A solar tracker's panel frame tilts on a 25 mm steel tube, which rests in two hinged clamps. We need the bearing piece between tube and clamp: two per tracker, 4,000 a year.

It stays on the tube when users open the clamps and lift the frame out. A dowel, 4 mm thick and 30 mm long, goes through tube and bearing piece at the middle of its length and makes them turn together. The clamp is cast aluminium in two halves. Its groove is 31.2 mm in diameter and 34.4 mm long, between lips of 26.5 mm bore. The groove must also keep the frame from sliding sideways, though the spacing of the two clamps varies a little.

The strut's greatest thrust puts 4,200 x cos 7.5° / 2 = 2,080 N on each. The movement is slow, through 85 degrees. Expect rain and dust, and nobody will grease it.

The piece has to slide on bare or painted aluminium, wet and without grease, so it is acetal. The pressure is low: 2,080 N / (30.8 x 32 mm) = 2.1 MPa.

It is a plain ring, so it is turned from acetal tube and cross-drilled, with no mould to pay for.

The outside is 30.8 mm, which leaves 0.2 mm a side in the groove. The clamp can close fully without gripping it, and the frame stays free to tilt. The bore is 25.2 mm and slips over the tube.

At 32 mm it is 2.4 mm shorter than the groove. This end play takes up the error in the clamps' spacing. Its end faces reach 29.8 mm in diameter, inside the chamfers. They stand (29.8 - 26.5) / 2 = 1.65 mm above the lips and stop the frame from sliding out sideways.

The 4 mm cross hole takes the dowel, whose ends lie 0.4 mm below the surface and so cannot score the clamp. Both outer edges have 0.5 mm chamfers, which help it drop into the groove.

The model, in OpenSCAD:

```openscad
// Pivot bush.

$fn = 96;

bush_d = 30.8;
bush_length = 32;
pivot_dowel_d = 4;
pivot_d = 25;
bush_bore = pivot_d + 0.2;
chamfer = 0.5;

r = bush_d / 2;
bore = bush_bore / 2;
half = bush_length / 2;

difference() {
    rotate_extrude($fn = 192)
        polygon([
            [bore, -half],
            [r - chamfer, -half],
            [r, chamfer - half],
            [r, half - chamfer],
            [r - chamfer, half],
            [bore, half]
        ]);

    rotate([0, 90, 0])
        cylinder(d = pivot_dowel_d, h = 2 * bush_d, center = true);
}
```
